Everything the swing motor does to the robot's arm goes through this shaft. Distances run forward from the rear bearing's back face.

- Gearhead shaft: spline DIN 5480, 22 x 1.25, 16 teeth, from -5 to 31, with a wider shoulder behind -5. No play allowed, yet the gearhead must come off for repair.
- Two angular-contact bearings, 35 x 62 x 14, at 0 to 14 and 24 to 38, to be preloaded.
- A fixed ring of 34 bore, from 48 to 57.
- The arm's hub: bore 30 with a 0.3 chamfer at the rear, rear face at 65; from 97 to 114 a keyless bush, 30 x 55, wedges between it and the shaft.

Torque reverses in every move: 340 N m at peak, 400 at the gearhead's limit. The arm also pulls sideways with 3 kN at 73 and 1.5 kN at 133. 200 a year.

I turn it from 42CrMo4 in steps that fall towards the front, so everything slides on from the nose: a 42 collar, 35 bearing seats, an M35 x 1.5 thread for the preload nut, 33 through the fixed ring, and a 30 nose. The step from 33 to 30 is the stop for the arm's hub.

The back is broached 30 deep, with a 23 mm relief behind it for the chips. Each flank has 0.02 play, which retaining compound fills. An 8.5 hole to the nose lets the air out. Later a rod through it, pushed by a screw in the nose's M10 thread, jacks the gearhead off.

The stress is highest at the nose's step. Bending is about 126 N m on 2,630 mm³, 48 MPa; 400 N m of torque adds 76 in shear. Together that is about 140 MPa. But torque that reverses would start a crack in a sharp corner there, so the step has a 0.2 radius, which the chamfer in the arm's hub clears. With notch factors of about 2.3 in bending and 1.5 in torsion the corner sees about 226 MPa, under the 300 or so that this steel, quenched and tempered, bears in reversal. The relief, under the front bearing, sees about 130 and the spline's flanks about 73.

CAD program (FreeCAD, mm):

```python
"""Hub shaft; its origin lies at its back end, 4 behind the rear bearing's back face. The gearhead's splined shaft is bonded in at the back; the M35 x 1.5 thread is for the KM7 nut, and the arm's hub stops on the shoulder."""

import math
import FreeCAD as App
import Part
from FreeCAD import Vector

BEARINGS = {6001: (12, 28, 8, 17.1), 6004: (20, 42, 12, 27), 6901: (12, 24, 6, 15.8), 7004: (20, 42, 12, 27), 7007: (35, 62, 14, 44)}  # bore, outside, width, inner ring
LEAD_IN = 0.5
PRESS = 0.01
HUB_BEARING, HUB_SEATS = BEARINGS[7007], (13, 37)  # the seats, like HUB_SHAFT_X, are counted from 13 behind the rear bearing's back face
HUB_SHAFT_X, HUB_NOSE, HUB_SHOULDER, HUB_SHAFT_L = 9, 30, 69, 120
HUB_STEP_R = 0.2  # in the corner of the nose's step, against cracks; the arm's hub clears it by its 0.3 chamfer
SPLINE_TEETH, SPLINE_PITCH_R, SPLINE_TOOTH, SPLINE_BORE = 16, 10, 2.32, 19.5  # DIN 5480, 22 x 1.25
SPLINE_PLAY = 0.02  # at each flank, filled with retaining compound: the bore is broached to 7H, and the gearhead is ordered with a shaft of 6h
SPLINE_L, RELIEF_L, RELIEF_D = 30, 8, 23
HUB_VENT = 8.5  # lets the air out from behind the bonded spline; through it a screw in the nose and a rod jack the gearhead off
SWING_MOTOR = dict(frame=80, length=125, cap=28, pilot=70, bolts=90, m=6, shaft=19, key=6)  # 750 W servo with brake, 80 flange
SWING_GEAR = dict(frame=90, body=80, length=125, pilot=80, bolts=100, m=6, shaft=22, shoulder=8, reach=44, key=0, motor=SWING_MOTOR)
XP = Vector(1, 0, 0)
XN = Vector(-1, 0, 0)


def drill(shape, point, way, diameter, depth):
    return shape.cut(Part.makeCylinder(diameter / 2, depth, point, way))


def tap(shape, point, way, m, depth):
    """A thread at its major diameter."""
    return drill(shape, point, way, m, depth)


def prism(corners, way, length):
    return Part.Face(Part.makePolygon(corners + corners[:1])).extrude(way * length)


def turn(profile):
    """Revolves a profile of (place along the axis, diameter)."""
    points = [Vector(a, d / 2, 0) for a, d in profile]
    return Part.Face(Part.makePolygon(points + points[:1])).revolve(Vector(0, 0, 0), XP, 360)


def spline(root, tip, play=0):
    """The section of the gearhead's shaft, or with play of its bore; the flanks are drawn straight."""
    slope = math.tan(math.radians(30) - SPLINE_TOOTH / 2 / SPLINE_PITCH_R)
    flank = [(r, SPLINE_TOOTH / 2 + play - (r - SPLINE_PITCH_R) * slope) for r in (root, tip)]
    tooth = [Vector(0, r, -w) for r, w in flank] + [Vector(0, r, w) for r, w in flank[::-1]]
    return [App.Rotation(XP, 360 * (k + 0.5) / SPLINE_TEETH).multVec(p) for k in range(SPLINE_TEETH) for p in tooth]


HUB_SPLINE = spline(SPLINE_BORE / 2, SWING_GEAR["shaft"] / 2, SPLINE_PLAY)

c, seat, nose, end = LEAD_IN, HUB_BEARING[0] + PRESS, HUB_NOSE, SPLINE_L + RELIEF_L
collar, thread = HUB_SEATS[0] - HUB_SHAFT_X, HUB_SEATS[1] + HUB_BEARING[2] - HUB_SHAFT_X
shaft = turn([(0, SPLINE_BORE + 2 * c), (0, 41), (c, 42), (collar, 42), (collar, seat), (thread - 3, seat), (thread - 3, 35), (thread + 8, 35), (thread + 9, 33), (HUB_SHOULDER, 33), (HUB_SHOULDER, nose),
              (HUB_SHAFT_L - 1, nose), (HUB_SHAFT_L, nose - 2), (HUB_SHAFT_L, 0), (end, 0), (end, SPLINE_BORE), (c, SPLINE_BORE)])
step = [e for e in shaft.Edges if isinstance(e.Curve, Part.Circle)
        and abs(e.Curve.Radius - nose / 2) < 1e-4 and abs(e.CenterOfMass.x - HUB_SHOULDER) < 1e-4]
shaft = shaft.makeFillet(HUB_STEP_R, step)
shaft = drill(shaft, Vector(SPLINE_L, 0, 0), XP, RELIEF_D, RELIEF_L)  # chip room for the broach
shaft = shaft.cut(prism(HUB_SPLINE, XP, SPLINE_L))
shaft = tap(shaft, Vector(HUB_SHAFT_L, 0, 0), XN, 10, 16)
shaft = drill(shaft, Vector(HUB_SHAFT_L, 0, 0), XN, HUB_VENT, HUB_SHAFT_L - end)

result = shaft.removeSplitter()
Part.show(result)
```
